Please design the seal for a small quarter-turn air valve, worked by hand on a therapy glove. It must hold air at 120 kPa and vacuum at -70 kPa, and stay easy to turn.

The datum is the point where the plug's axis (z) crosses the airway (x). The plug is 5.4 mm in diameter with a 1.7 mm hole across it. It turns 90° in a body whose bore is 7.4 mm. Both widen upward by 0.6° a side. The body's bore has a ledge at z = -2.5, and the plug's shoulder comes down to z = 4.2. The body's airway is about 1.3 mm where it meets the bore. Two grooves 1.2 mm across run up the bore's wall at +y and -y. The seal must not turn with the plug or creep over the airway. Five valves go into each set, which makes 100,000 seals a year.

A sleeve all round the plug seals both ports in either position, with one piece to fit. It is silicone, compression moulded on a core pin, because it must stay soft against a plug that is turned by hand.

The gap between plug and body is 1.0 mm. The sleeve is moulded 1.25 mm thick, with a 4.9 mm bore, so the plug squeezes it by a fifth. Its faces follow the 0.6° taper, which lets the plug wedge in gradually.

The sleeve is moulded 5 mm long and stands on the ledge, 1.7 mm short of the plug's shoulder. Silicone keeps its volume, so the squeeze lengthens it by (7.4² - 4.9²) / (7.4² - 5.4²) = 1.2, to about 6.0 mm, which leaves 0.7 mm under the shoulder. Two ribs 1.2 mm across sit in the body's grooves and stop it turning. The port through it is 2.2 mm, wider than both airways, so a small error in position doesn't choke the air. As the sleeve lengthens, the port's middle rises by about 0.5 mm and its lower edge comes to about z = -0.8, still below the body's airway, which ends at z = -0.65.

The model, in build123d:

```python
"""Valve seal. A sleeve between plug and body; its bore is drawn as moulded, before the plug widens it."""

import math
from build123d import *

BARREL_D = 10.4
SEAT_D = 7.4
PLUG_TAPER = 0.6
SEAL_ID, SEAL_L, SEAL_PORT_D, SEAL_RIB_D = 4.9, 5, 2.2, 1.2  # the plug squeezes its sleeve by a fifth


def turned(profile):
    """A round body about z from its (radius, z) outline."""
    return Solid.revolve(Face(Wire.make_polygon([(r, 0, z) for r, z in profile])), 360, Axis.Z)


def tapered(diameter, z0, z1):
    """The outline, from z0 to z1, of a face of plug, sleeve or seat that has this diameter at the way through."""
    return [(diameter / 2 + z * math.tan(math.radians(PLUG_TAPER)), z) for z in (z0, z1)]


def seal_ribs(top):
    """Two ribs keep the sleeve from turning with the plug."""
    return [Pos(0, side * SEAT_D / 2) * turned([(0, -SEAL_L / 2), *tapered(SEAL_RIB_D, -SEAL_L / 2, top), (0, top)]) for side in (-1, 1)]


ends = (-SEAL_L / 2, SEAL_L / 2)
with BuildPart() as seal:
    with BuildSketch(Plane.XZ):
        Polygon(*tapered(SEAT_D, *ends), *tapered(SEAL_ID, *ends)[::-1], align=None)
    revolve(axis=Axis.Z)
    add(seal_ribs(SEAL_L / 2))
    Cylinder(SEAL_PORT_D / 2, BARREL_D, rotation=(0, 90, 0), mode=Mode.SUBTRACT)

result = seal.part
```
